A 19-inch, 1U patch panel needs a front, 50,000 a year, in light grey for dry rooms: 482.6 mm wide, under 43.8 mm high when finished, held by four M6 rack screws on 465.1 × 31.75 mm, with everything behind the face passing posts 450 mm apart. Measured from its lower edge, middle and front face, it frames 24 jack noses, 14.5 × 16 mm at 18.3 mm pitch, on sills 13.35 mm up, each needing 16.57 mm of finished height to swing in. It also carries a plate 442 mm wide, 8.8 mm back and 2 to 43 mm up, which has jack latches needing free space from 32.85 to 35.85 mm, forward pegs (Ø3 × 0.6 mm) at ±210 mm, 6.8 mm up, a forward collar (Ø5.2 × 1.3 mm) at +201.3 mm, 37.7 mm up, and 30 N of cable pulling down 83.5 mm behind the face.

The cable twists this piece with 30 × 83.5 = 2,500 N·mm, so a flat face alone is a poor base. I roll its top and bottom edges back through two bends into legs whose backs lie 8.8 mm behind the face. The rear plate laps 3.8 mm of flat on each leg and closes a box.

The legs reach 6.8 mm from the edges. The upper one ends at 36.7 mm, clear of the latches. Notches of 3.1 mm take the pegs, and one of 6 mm clears the collar.

At this volume it is DC01 strip, 1.2 mm, from a progressive die. Reliefs 2 mm wide run 1 mm past the start of each roll, so the ears stay flat. Oval slots, 10.3 × 7 mm, take up errors in post spacing.

Powder of 0.08 mm takes 0.16 mm off each opening. Windows are therefore cut 14.9 × 16.8 mm and finish 16.64 mm high. The webs between them are 3.4 mm, nearly three thicknesses, which suits punching.

The model, in FreeCAD:

```python
"""Front plate. Face with its rack ears, port windows and rolled edges. The face lies at y = 0."""

import FreeCAD as App
import Part
from FreeCAD import Vector

SHEET = 1.2  # front plate and jack frame
WIDTH = 482.6
HEIGHT = 43.5
FIXING_X = 465.1
FIXING_Z = 31.75
FIXING_SLOT_L = 10.3
FIXING_SLOT_W = 7
EAR_R = 3
PORTS = 24
PORT_PITCH = 18.3
PORT_W = 14.9
WINDOW_H = 16.8  # passes the nose of a jack that is hooked on the rear sill and swung up
PORT_R = 0.3
FRAME_Y = 8.8
BODY_WIDTH = 442  # passes the 450 between the rack posts
ROLL_R = 3.8  # outside, at the face
RETURN_R = 3  # outside, at the jack frame
RETURN_H = 6.8  # reach of the leg that the jack frame lies on, clear of the jacks' latches
RELIEF_W = 2  # for a sturdy punch
RELIEF_DEPTH = ROLL_R + RELIEF_W / 2  # runs on past the start of the roll
RELIEF_MOUTH_R = 1.5
PEG_PITCH = 420
PEG_D = 3
PEG_PLAY = 0.1
EARTH_X = (PORTS / 2 - 1) * PORT_PITCH
EARTH_Z = 37.7
COLLAR_NOTCH_D = 6  # in the upper leg

Y_AXIS = Vector(0, 1, 0)


def edges_along_y(shape):
    return [
        e
        for e in shape.Edges
        if isinstance(e.Curve, Part.Line) and abs(e.Curve.Direction.y) > 0.999
    ]


def line(start, end):
    return Part.LineSegment(start, end).toShape()


def slot(length, width):
    """Slot through the sheet, along X and centred on the origin."""
    r = width / 2
    s = length / 2 - r
    wire = Part.Wire([
        line(Vector(-s, 0, -r), Vector(s, 0, -r)),
        Part.Arc(Vector(s, 0, -r), Vector(s + r, 0, 0), Vector(s, 0, r)).toShape(),
        line(Vector(s, 0, r), Vector(-s, 0, r)),
        Part.Arc(Vector(-s, 0, r), Vector(-s - r, 0, 0), Vector(-s, 0, -r)).toShape(),
    ])
    return Part.Face(wire).extrude(Vector(0, SHEET, 0))


face = Part.makeBox(WIDTH, SHEET, HEIGHT, Vector(-WIDTH / 2, 0, 0))
face = face.makeFillet(EAR_R, edges_along_y(face))
for z in (0, HEIGHT):
    face = face.cut(
        Part.makeBox(BODY_WIDTH, SHEET, 2 * ROLL_R, Vector(-BODY_WIDTH / 2, 0, z - ROLL_R))
    )
relief = slot(2 * RELIEF_DEPTH, RELIEF_W).rotated(Vector(0, 0, 0), Y_AXIS, 90)
for x in (-(BODY_WIDTH + RELIEF_W) / 2, (BODY_WIDTH + RELIEF_W) / 2):
    for z in (0, HEIGHT):
        face = face.cut(relief.translated(Vector(x, 0, z)))
face = face.removeSplitter()
mouth_edges = [
    e
    for e in edges_along_y(face)
    if abs(e.CenterOfMass.x) < FIXING_X / 2
    and abs(e.CenterOfMass.z - HEIGHT / 2) > HEIGHT / 2 - 0.1
]
face = face.makeFillet(RELIEF_MOUTH_R, mouth_edges)

window = Part.makeBox(
    PORT_W, SHEET, WINDOW_H, Vector(-PORT_W / 2, 0, (HEIGHT - WINDOW_H) / 2)
)
window = window.makeFillet(PORT_R, edges_along_y(window))
openings = [
    window.translated(Vector((i - (PORTS - 1) / 2) * PORT_PITCH, 0, 0))
    for i in range(PORTS)
]
fixing_slot = slot(FIXING_SLOT_L, FIXING_SLOT_W)
for x in (-FIXING_X / 2, FIXING_X / 2):
    for z in ((HEIGHT - FIXING_Z) / 2, (HEIGHT + FIXING_Z) / 2):
        openings.append(fixing_slot.translated(Vector(x, 0, z)))
face = face.cut(openings)


def point(y, z):
    """Point of the roll's profile, at the left end of the body."""
    return Vector(-BODY_WIDTH / 2, y, z)


def bend(start, end, centre):
    """Quarter arc."""
    middle = centre + (start + end - centre * 2).normalize() * (start - centre).Length
    return Part.Arc(start, middle, end).toShape()


# The upper roll mirrors the lower one
roll_centre = point(ROLL_R, ROLL_R)
return_centre = point(FRAME_Y - RETURN_R, RETURN_R)
profile = Part.Wire([
    line(point(0, RETURN_H), point(0, ROLL_R)),
    bend(point(0, ROLL_R), point(ROLL_R, 0), roll_centre),
    line(point(ROLL_R, 0), point(FRAME_Y - RETURN_R, 0)),
    bend(point(FRAME_Y - RETURN_R, 0), point(FRAME_Y, RETURN_R), return_centre),
    line(point(FRAME_Y, RETURN_R), point(FRAME_Y, RETURN_H)),
    line(point(FRAME_Y, RETURN_H), point(FRAME_Y - SHEET, RETURN_H)),
    line(point(FRAME_Y - SHEET, RETURN_H), point(FRAME_Y - SHEET, RETURN_R)),
    bend(point(FRAME_Y - SHEET, RETURN_R), point(FRAME_Y - RETURN_R, SHEET), return_centre),
    line(point(FRAME_Y - RETURN_R, SHEET), point(ROLL_R, SHEET)),
    bend(point(ROLL_R, SHEET), point(SHEET, ROLL_R), roll_centre),
    line(point(SHEET, ROLL_R), point(SHEET, RETURN_H)),
    line(point(SHEET, RETURN_H), point(0, RETURN_H)),
])
roll = Part.Face(profile).extrude(Vector(BODY_WIDTH, 0, 0))
upper_roll = roll.mirror(Vector(0, 0, HEIGHT / 2), Vector(0, 0, 1))
plate = face.multiFuse([roll, upper_roll]).removeSplitter()

# Notches in the legs, for the frame's pegs and its earth collar
peg_notches = [
    Part.makeCylinder(
        (PEG_D + PEG_PLAY) / 2, RETURN_R, Vector(x, FRAME_Y - RETURN_R, RETURN_H), Y_AXIS
    )
    for x in (-PEG_PITCH / 2, PEG_PITCH / 2)
]
collar_notch = Part.makeCylinder(
    COLLAR_NOTCH_D / 2, RETURN_R, Vector(EARTH_X, FRAME_Y - RETURN_R, EARTH_Z), Y_AXIS
)

result = plate.cut(peg_notches + [collar_notch]).removeSplitter()
Part.show(result)
```
